In a two-stage planetary gearbox, hardened gears would rub on steel carriers at eleven places. One washer should serve them all, which makes 1,100 a year.

- Nine places lie beside planets. Each planet turns on a 6 mm pin, with a needle cage in its 9.02 mm bore, which has a 0.3 mm chamfer. The washer must keep the cage in. Planet and carrier stand 0.6 mm apart, and 0.1 mm must stay free.
- Two places lie in front of the suns, on noses 5.95 mm across. There the planets' tips leave only a 12.8 mm circle free.
- The teeth are straight, so there is no steady thrust, only weight and rubbing.
- Rubbing speeds reach 2,400 rpm, in grease.

The two kinds of place set the diameters between them. The suns allow at most 12.8 mm outside, so I take 12 mm. On a planet's face that still leaves a band 1.2 mm wide beyond the chamfered bore, and it covers the end of the needle cage. A 6.2 mm hole turns freely on both the pins and the noses.

The thickness follows from the gap: 0.6 mm less 0.1 mm of play is 0.5 mm.

Phosphor bronze runs well against hardened steel in grease, and wears before the gears do. It comes as strip of the right thickness, so the faces need no machining. I have the washers laser-cut and then tumbled, because a burr would use up the 0.1 mm of play. One size also means that nobody can fit the wrong one.

CAD program (CadQuery, mm):

```python
"""Thrust washer."""

import cadquery as cq

WASHER = 0.5
WASHER_D = 12
WASHER_ID = 6.2

result = (
    cq.Workplane("XY")
    .circle(WASHER_D / 2)
    .circle(WASHER_ID / 2)
    .extrude(WASHER)
)
```
